- Connects a switch's moving contact to a fuse clip, 30 A, and stops the fuse from sliding toward the switch.
- Datum: the clip screw's axis, at the top of a moulded seat 14 mm wide. x points toward the switch.
- Seat: from x = -19 to 7, with an M4 nut under the clip screw and a pilot for a 3.5 mm tapping screw at x = -13.
- Clip: 10.5 mm long in x, lying on the strap.
- Fuse: cap 20.6 mm across, axis 18 mm above the seat, end face at x = 6.5.
- Flexible 6 mm² shunt: welded on 15 mm to the left of the centre line, seen along x, and about 15 mm up, clear of the fuse cap.
- Insulating barriers, three poles side by side: 23 mm each side of the centre line, but 21 mm on the outer side of the two outer poles.
- 9,000 a year; indoors, 480 V.

Current path and fuse stop lie at the same place, so one bent strap does both. It is 2 mm ETP copper, pierced, blanked and bent; 9,000 a year justifies a die. Silver plating keeps the joint under the clip low in resistance.

The flat part is 14 mm wide, like its seat. The clip screw passes through a 4.5 mm hole. A second screw 13 mm away stops the strap turning when the clip is tightened.

The upright end stands at x = 7.3, which leaves the fuse 0.8 mm. It rises 15.5 mm, so it overlaps the lower 7.8 mm of the cap. Its bend starts 5.3 mm from the screw, just past the clip's edge at 5.25, so the clip lies flat.

The upright's head runs out to 19 mm on one side to take the shunt beside the cap, and stays 4 mm from the barrier, or 2 mm on the left outer pole, where the barrier is 21 mm out. It is 9 mm high there: 30 A / (9 x 2 mm²) = 1.7 A/mm².

The model, in build123d:

```python
"""Load strap. About its clip screw. The upright tab stops the fuse's end and takes the shunt."""

from math import radians, tan
from build123d import *

M4_CLEAR = 4.5
ST_CLEAR = 4
STRAP_T = 2
STRAP_W = 14
FUSE_L = 127
CAP_L = 13
FUSE_X = -62
CLIP_XS = (FUSE_X - (FUSE_L - CAP_L) / 2, FUSE_X + (FUSE_L - CAP_L) / 2)
FUSE_STOP = CAP_L / 2 + 0.8
LOAD_FIX, SHUNT_Y, SHUNT_TAB = -18, 15, 11


def bent(points, t, r=None):
    """Section of sheet t thick along a centre line; r is the inner radius, or one for each bend."""
    radii = r if isinstance(r, list) else [r or t] * (len(points) - 2)
    with BuildSketch() as section:
        with BuildLine():
            at = points[0]
            for a, corner, b, r in zip(points, map(Vector, points[1:]), points[2:], radii):
                before, after = (corner - a).normalized(), -(corner - b).normalized()
                setback = (r + t / 2) * tan(radians(before.get_angle(after)) / 2)
                Line(at, corner - before * setback)
                at = TangentArc(corner - before * setback, corner + after * setback, tangent=before) @ 1
            Line(at, points[-1])
        trace(line_width=t)
    return section.sketch


tab = FUSE_STOP + STRAP_T / 2
with BuildPart() as p:
    with BuildSketch(Plane.XZ):
        add(bent([(-19, STRAP_T / 2), (tab, STRAP_T / 2), (tab, SHUNT_TAB)], STRAP_T))
    extrude(amount=STRAP_W / 2, both=True)
    with BuildSketch(Plane.YZ.offset(FUSE_STOP)):
        with Locations((-STRAP_W / 2, SHUNT_TAB)):
            Rectangle(STRAP_W / 2 + SHUNT_Y + 4, 9, align=(Align.MIN, Align.CENTER))
    extrude(amount=STRAP_T)
    Hole(M4_CLEAR / 2)
    with Locations((LOAD_FIX - CLIP_XS[1], 0)):
        Hole(ST_CLEAR / 2)

result = p.part
```
